This upright stands between a levelling foot and the slide bed of a machine that carries 1,000 kg rolls.

1. Heights are from its lower end. A 75 x 75 mm steel pad with the foot's thread is welded below, at 0. The bed rail, a 75 mm square tube, lies on top at 140 mm.
2. Horizontal 75 mm square tubes are welded to its sides between 0 and 75 mm.
3. When the loaded carriage stands above, it may have to bear 8 kN straight down.
4. A tie at the same height as the horizontal tubes can pull sideways with 6.1 kN; the tube opposite takes this on.
5. All neighbours are mild steel, welded and then painted.
6. Where no tube is welded to its front or rear wall, a cover can later be screwed on there: M5, 59.5 mm up and 22 mm off the middle, toward the machine's outside.

Yearly need: 160.

The foot's pad and the tubes around it are 75 mm wide and welded on, so the upright is a piece of 75 x 75 x 5 mm square tube in S235. Its walls stand in line with those of the bed rail above, and its sides are as wide as the horizontal tubes.

It is sawn to 140 mm, the distance from pad to rail. On about 1,370 mm² of section, 8 kN gives 6 MPa. At this length strength and buckling decide nothing; the width for the welds does.

The front and rear walls each have one M5 thread, 59.5 mm up and 22 mm off the middle. They are drilled and tapped before welding. Since both walls are the same, the stub can be used at any of its places. A thread that a horizontal tube covers stays unused.

The part in CadQuery (millimetres):

```python
"""Long stub."""

import cadquery as cq

TUBE, TUBE_WALL, TUBE_R = 75, 5, 6
FACE = TUBE / 2
BASE_Z = 95
BED_Z = 310
SHELF_Z = 820
COVER_HOLE_IN = 22
CORNER_HOLE_Z = (BASE_Z + FACE + COVER_HOLE_IN, SHELF_Z - FACE - COVER_HOLE_IN)


def tap_through(body, spots, m):
    drills = cq.Workplane("XZ").pushPoints(spots).circle(m / 2).extrude(TUBE, both=True)
    return body.cut(drills)


def box_section(length, side=TUBE, wall=TUBE_WALL, r=TUBE_R):
    outer = cq.Workplane("XY").rect(side, side).extrude(length).edges("|Z").fillet(r)
    inner = (
        cq.Workplane("XY")
        .rect(side - 2 * wall, side - 2 * wall)
        .extrude(length)
        .edges("|Z")
        .fillet(r - wall)
    )
    return outer.cut(inner)


piece = box_section(BED_Z - BASE_Z - TUBE)
spot = [(COVER_HOLE_IN, CORNER_HOLE_Z[0] - BASE_Z)]
piece = tap_through(piece, spot, 5)

result = piece
```
